Design the rotating carrier that joins two planetary stages in a drive wheel. It collects torque from three planets and passes it to the next stage's sun gear: 43 N m at peak, 500 rpm, in grease.

Measure from its end at the second stage. A 40 x 52 x 7 ball bearing occupies 0 to 7 mm; its outer ring and housing stand still, flush at 7 mm. The sun gear (24 teeth, module 1.25, tips cut to 30 mm) is pressed in from 0 to 13.2 mm, and swells the part by 0.006 to 0.01 mm. At 13.2 mm run the planets' thrust washers, 14 mm across. The planets' pins stand 27 mm from the axis, 120° apart, with 6.5 mm shanks; each takes 530 N, 5 mm beyond the washers' face. The space is 82 mm across. One per module, 500 a year.

The washers set the disc's diameter: 2 x (27 + 7) = 68 mm supports them, all but the edge's chamfer. A 43 mm step, 0.5 mm high, backs the bearing's inner ring and holds the disc clear of the parts that stand still. That leaves 5.7 mm of disc for the pins. With the overhung load, pressure at the edge of a pin hole reaches about 130 MPa, which 42CrMo4 carries without hardening.

The sun's own teeth serve as the spline. I bore 27.5 mm through and broach 24 gaps out to 30 mm. Over 13.2 mm of length the flanks see 3,000 N / 400 mm² = 7.5 MPa.

The bearing seat is ground only 0.002 mm over 40, because the pressed sun swells it to a proper fit. The part is turned from bar, and the pin holes are reamed right through the disc.

The part in CadQuery (millimetres):

```python
"""Carrier."""

import math
import cadquery as cq

EDGE = 0.5  # lead-in chamfer
HOLLOW_SEAT = 0.002


def polar(radius, angles):
    return [(radius * math.cos(math.radians(a)), radius * math.sin(math.radians(a))) for a in angles]


def spaced(count, first=0):
    return [first + 360 * k / count for k in range(count)]


CARRIER_BEARING = (40, 52, 7)
THRUST = (8, 14, 0.5)
PRESSURE_ANGLE, BACKLASH, PLANETS = 20, 0.06, 3
MODULE_1 = 1
SUN_1 = 18
PLANET_1 = 36
PLANET_1_X = 6
MODULE_2 = 1.25
SUN_2 = 24
FACE_2 = 12
PLANET_2_X = -21.5
ORBIT_1 = MODULE_1 * (SUN_1 + PLANET_1) / 2
PLANET_ANGLES = spaced(PLANETS)
END_PLAY = 0.3
WEB_X, WEB_T = PLANET_2_X + FACE_2 + THRUST[2] + END_PLAY, 8
CARRIER_X, CARRIER_D, SPLINE_D = WEB_X + WEB_T - CARRIER_BEARING[2], 68, 30
CARRIER_L = PLANET_1_X - THRUST[2] - CARRIER_X
CARRIER_T = CARRIER_L - CARRIER_BEARING[2] - EDGE
SEAT_R, SHOULDER_R, DISC_R = (CARRIER_BEARING[0] + HOLLOW_SEAT) / 2, 43 / 2, CARRIER_D / 2
BORE_R = MODULE_2 * (SUN_2 - 2) / 2
PINS_1 = polar(ORBIT_1, PLANET_ANGLES)
PIN_1_SHANK = 6.5  # of the planet's pin, which is pressed in until its own shoulder meets the disc


def tooth_half_angle(module, teeth, thickness, radius):
    """Half the angle that an involute tooth takes up at that radius."""
    involute, pressure = lambda a: math.tan(a) - a, math.radians(PRESSURE_ANGLE)
    base = module * teeth / 2 * math.cos(pressure)
    return math.degrees(thickness / (module * teeth) + involute(pressure) - involute(math.acos(min(base / radius, 1))))


def toothed(module, teeth, thickness, root, tip):
    """The outline of involute teeth between two radii, with a root below the base circle."""
    foot = module * teeth / 2 * math.cos(math.radians(PRESSURE_ANGLE))
    radii = (foot, foot + 0.4 * (tip - foot), tip)
    half = [tooth_half_angle(module, teeth, thickness, r) for r in radii]
    outline = cq.Workplane("XY").moveTo(*polar(root, [-half[0]])[0])
    for middle in spaced(teeth):
        rising, falling = ([polar(r, [middle + s * h])[0] for r, h in zip(radii, half)] for s in (-1, 1))
        gap = polar(root, [middle + half[0], middle + 180 / teeth, middle + 360 / teeth - half[0]])
        outline = (
            outline.lineTo(*rising[0])
            .threePointArc(rising[1], rising[2])
            .threePointArc(polar(tip, [middle])[0], falling[2])
            .threePointArc(falling[1], falling[0])
            .lineTo(*gap[0])
            .threePointArc(gap[1], gap[2])
        )
    return outline.close()


# What the broach leaves open in the splined bore
broach = toothed(
    MODULE_2, SUN_2, math.pi * MODULE_2 / 2 + BACKLASH, MODULE_2 * (SUN_2 / 2 - 1.05), SPLINE_D / 2
).extrude(CARRIER_L)

carrier = (
    cq.Workplane("XZ")
    .polyline([
        (BORE_R, 0),
        (SEAT_R - EDGE, 0),
        (SEAT_R, EDGE),
        (SEAT_R, CARRIER_BEARING[2]),
        (SHOULDER_R, CARRIER_BEARING[2]),
        (SHOULDER_R, CARRIER_L - CARRIER_T),
        (DISC_R - EDGE, CARRIER_L - CARRIER_T),
        (DISC_R, CARRIER_L - CARRIER_T + EDGE),
        (DISC_R, CARRIER_L - EDGE),
        (DISC_R - EDGE, CARRIER_L),
        (BORE_R, CARRIER_L),
    ])
    .close()
    .revolve(360, (0, 0, 0), (0, 1, 0))
    .cut(broach)
    .cut(cq.Workplane("XY").pushPoints(PINS_1).circle(PIN_1_SHANK / 2).extrude(CARRIER_L))
)

result = carrier
```
